One end of a telescope tube's cross axle is held by this upright plate, which stands through a cut-out 352.8 mm long in a 5 mm ring. From the axle's centre, x along the plate and y across the ring's thickness, these parts bolt on: the axle's M8 end at 0, 0; corner blocks and guide shoes, whose eight M3 screws pass at x ±135, y ±44 and x ±160, y ±12.5, the blocks covering the plate beyond x ±120; and a block fixed to the ring, with M3 screws at x ±35, y 10. The ring turns up to 90° either way, so the axle loads the plate with 24 N in its own plane or up to 35 N square to it, always outdoors and often in dew. Production is 50 a year.

Load in the plate's own plane is no problem for a sheet on edge. Load square to it is. If only the corners held the plate, 5 mm acrylic 124 mm high with a free span of 240 mm would give way by 35 × 240³ / (48 × 3,200 × 1,292) = 2.4 mm, and the tube, which turns only 0.6 mm clear of the guide shoes, would shift along its axle and rub on them. The two screws at x ±35 tie the plate to the ring's block close to the axle and take that load away from the span.

So the plate stays a simple laser-cut sheet of 5 mm acrylic, 352 x 124 mm, with 0.4 mm of play at each end of the cut-out. Its corners are cut off by 41 mm, which still leaves nearly 13 mm from the centres of the screws at x ±135 to the edge.

The axle's hole is 8.4 mm, and the ten M3 holes are 3.6 mm. The play in them lets blocks and shoes be set before tightening.

The model, in build123d:

```python
"""Near bridge."""

from build123d import *

SHEET = 5
CUT_M3 = 3.6
CUT_M8 = 8.4
BRIDGE_HALF = 176
BRIDGE_H = 62
BRIDGE_CORNER = 41
CORNER_SCREWS = ((135, 44), (160, 12.5))
TRUNNION_H = 15
TRUNNION_SCREW = 35
SIDES = (-1, 1)


def mirrored(half):
    """A whole outline from its half at +y."""
    return [*half, *[(x, -y) for x, y in reversed(half)]]


def outline(points):
    """A polygon's points, wound anticlockwise."""
    area = sum(a[0] * b[1] - b[0] * a[1] for a, b in zip(points, [*points[1:], points[0]]))
    return points if area > 0 else points[::-1]


def rounds(points, d, mode=Mode.SUBTRACT):
    """Circles of the open sketch."""
    with Locations(*points):
        Circle(d / 2, mode=mode)


BRIDGE_END = [(BRIDGE_HALF - BRIDGE_CORNER, BRIDGE_H), (BRIDGE_HALF, BRIDGE_H - BRIDGE_CORNER)]
SHOE_SCREWS = [(x, s * y) for s in (1, -1) for x, y in CORNER_SCREWS]
TRUNNION_SCREWS = [(s * TRUNNION_SCREW, SHEET / 2 + TRUNNION_H / 2) for s in SIDES]


def bridge_sketch():
    end = mirrored(BRIDGE_END)
    with BuildSketch() as bridge:
        Polygon(*outline([*end, *[(-x, -y) for x, y in end]]), align=None)
        rounds([(0, 0)], CUT_M8)
        rounds([*[(s * x, y) for s in SIDES for x, y in SHOE_SCREWS], *TRUNNION_SCREWS], CUT_M3)
    return bridge.sketch


sketch = bridge_sketch()
thickness = SHEET

with BuildPart() as part:
    extrude(sketch, amount=thickness, dir=(0, 0, 1))

result = part.part
```
